Base plate of a 72 kg indoor robot. Datum: plate centre, front at −y, mm.
- Below: castors at (±125, ±160), facing outward, M6 on a 48 square, together 450 N. Skids at (±60, 220), M6 from above, heads flush because a battery slides over them. Cliff sensors: M3 pairs 28 apart, radius 241, 25° off the centre line.
- Above: posts, M6, at (±150, ±45) and (±162, ±116). M5 screws at (±91, 10), (±91, 140), (±32, 219), (±18, −207.5), (±50, −207.5). M4 at (±70, −71), (±70, −141), (±25, −170).
- Through: M8 cap screws and key at (±135, ±100); pipes, 12 at (−115, 60) and 25 at (126, 70); grommet hole 16 at (−55, −168).
- Wheels 165 × 46 at x = ±200, axle 6.5 above the plate, moving ±10. Their 46 long clamps and cables dip in to x = ±105.
- Surrounding shell: radius 252. Peroxide fog. 150 a year.

Everything bolts to this plate, so it is one flat piece, laser-cut, with its threads tapped in a jig. I use 6 mm S235. It takes M6 threads without nuts, and its roughly 7.4 kg sits low, which steadies a tall robot.

The rim has a radius of 248, 4 inside the shell. Wheel notches 180 long clear the 165 tyres. Slots 54 long let the clamps dip through, and reach in to x = ±102.

That leaves 204 mm of plate at the axle, or 194 beside the M5 holes. If half the castor load bends it alone, with the castor wheels swung out to 183 mm, 225 N × 183 mm / (194 × 6² / 6) gives 35 MPa, which is low for this steel.

Access holes of 18 pass a 13 mm screw head. Inner corners have 6 mm radii. The skid holes are countersunk on top so their heads lie flush. Rims and access holes get a 0.4 chamfer for hands, then the plate is powder coated against the fog, with its threads plugged so that the powder cannot clog them.

The model, in FreeCAD:

```python
"""Chassis plate."""

import math
import FreeCAD as App
import Part
from FreeCAD import Vector

BUMPER_TRAVEL = 8
BUMPER_BACK = -233
GUIDE_W = 32
FLAG_T = 1.5
GUIDE_Y = BUMPER_BACK + FLAG_T + BUMPER_TRAVEL + GUIDE_W / 2
GUIDE_SCREW_X = (-50, -18, 18, 50)
CASTOR_X = 125
CASTOR_Y = 160
CASTOR_HOLES = 48
SKIDS = [(-60, 220), (60, 220)]
SKID_SCREW, SKID_SINK = 6, 13.5  # ISO 10642 heads lie flush, and the battery slides over them
CHASSIS_R, CHASSIS_T, ACCESS_D = 248, 6, 18
PLATE_EDGE = 0.4  # chamfer on the edges that a hand meets
WHEEL_D = 165
WHEEL_X = 200
POST_X = 150
POST_Y = 45
CLAMP_L = 46
BATTERY_W = 150
BATTERY_Y = 75
KEEPER_SCREWS = [(-32, 219), (32, 219)]
DRIVER_Y, DRIVER_HOLES = -106, (140, 70)
BRACKET_FEET = [(-25, -170), (25, -170)]
CLIFF_AZ = 25
CLIFF_HOLES = 28
CLIFF_W = 14
CLIFF_LEADS = (-55, -168)
UPRIGHT_X = 135
UPRIGHT_Y = 100
SPILL_AT = (-115, 60)
GROMMET_HOLE = 16
OVERFILL_AT = (126, 70)
OVERFILL_D = 25
OVERFLOW_D = 12
CLEARANCE = {3: 3.4, 4: 4.5, 5: 5.5, 6: 6.6, 8: 9}


def grid(w, l, x=0, y=0):
    """The four corners of a hole pattern."""
    return [(x + i * w / 2, y + j * l / 2) for i in (-1, 1) for j in (-1, 1)]


CASTORS = grid(2 * CASTOR_X, 2 * CASTOR_Y)
CASTOR_PLATES = [App.Placement(Vector(x, y, 0), App.Rotation(Vector(0, 0, 1), -math.degrees(math.atan2(x, y)))) for x, y in CASTORS]  # y points outward
CASTOR_SCREWS = [tuple(plate.multVec(Vector(x, y, 0)))[:2] for plate in CASTOR_PLATES for x, y in grid(CASTOR_HOLES, CASTOR_HOLES)]
CLIFF_SENSORS = [App.Rotation(Vector(0, 0, 1), a) for a in (180 - CLIFF_AZ, CLIFF_AZ, CLIFF_AZ - 180, -CLIFF_AZ)]
CLIFF_SCREWS = [tuple(sensor.multVec(Vector(k * CLIFF_HOLES / 2, CHASSIS_R - CLIFF_W / 2, 0)))[:2] for sensor in CLIFF_SENSORS for k in (-1, 1)]
GUIDE_POSTS = grid(2 * POST_X, 2 * POST_Y)
BASE_POSTS = grid(324, 232)
COVER_SCREWS = grid(BATTERY_W + 32, 130, 0, BATTERY_Y)
UPRIGHTS = grid(2 * UPRIGHT_X, 2 * UPRIGHT_Y)


def upright(edge):
    """Whether an edge runs between the plate's top and underside."""
    return abs(edge.CenterOfMass.z - CHASSIS_T / 2) < 0.01


def notch(x, w, l):
    """A rectangular cutout through the plate, centred on the x axis."""
    return Part.makeBox(w, l, CHASSIS_T, Vector(x - w / 2, -l / 2, 0))


def holes(spots, d):
    """Cylinders that cut through holes in the plate."""
    return [Part.makeCylinder(d / 2, CHASSIS_T + 2, Vector(x, y, -1)) for x, y in spots]


CHASSIS_TAPS = {6: CASTOR_SCREWS, 5: COVER_SCREWS + KEEPER_SCREWS + [(x, GUIDE_Y) for x in GUIDE_SCREW_X], 4: grid(*DRIVER_HOLES, 0, DRIVER_Y) + BRACKET_FEET, 3: CLIFF_SCREWS}

plate = Part.makeCylinder(CHASSIS_R, CHASSIS_T)
for side in (-1, 1):
    plate = plate.cut(notch(side * (WHEEL_X + 22), 100, WHEEL_D + 15))
    plate = plate.cut(notch(side * (POST_X + 2), 100, CLAMP_L + 8))  # the axle clamps and motor cables dip through here
plate = plate.removeSplitter()
plate = plate.makeFillet(6, [e for e in plate.Edges if upright(e)])

plate = plate.cut(holes(UPRIGHTS, ACCESS_D))  # way in for the tower's screws
plate = plate.makeChamfer(PLATE_EDGE, [e for e in plate.Edges if not upright(e)])

cuts = holes([SPILL_AT], OVERFLOW_D + 2)
cuts += holes([OVERFILL_AT], OVERFILL_D + 2)
cuts += holes([CLIFF_LEADS], GROMMET_HOLE)
cuts += holes(GUIDE_POSTS + BASE_POSTS, CLEARANCE[6])
for d, spots in CHASSIS_TAPS.items():
    cuts += holes(spots, d)
plate = plate.cut(cuts)

sink_depth = (SKID_SINK - CLEARANCE[SKID_SCREW]) / 2  # 90 degree countersink
for x, y in SKIDS:
    plate = plate.cut(holes([(x, y)], CLEARANCE[SKID_SCREW])[0])
    plate = plate.cut(Part.makeCone(CLEARANCE[SKID_SCREW] / 2, SKID_SINK / 2, sink_depth, Vector(x, y, CHASSIS_T - sink_depth)))

result = plate
Part.show(result)
```
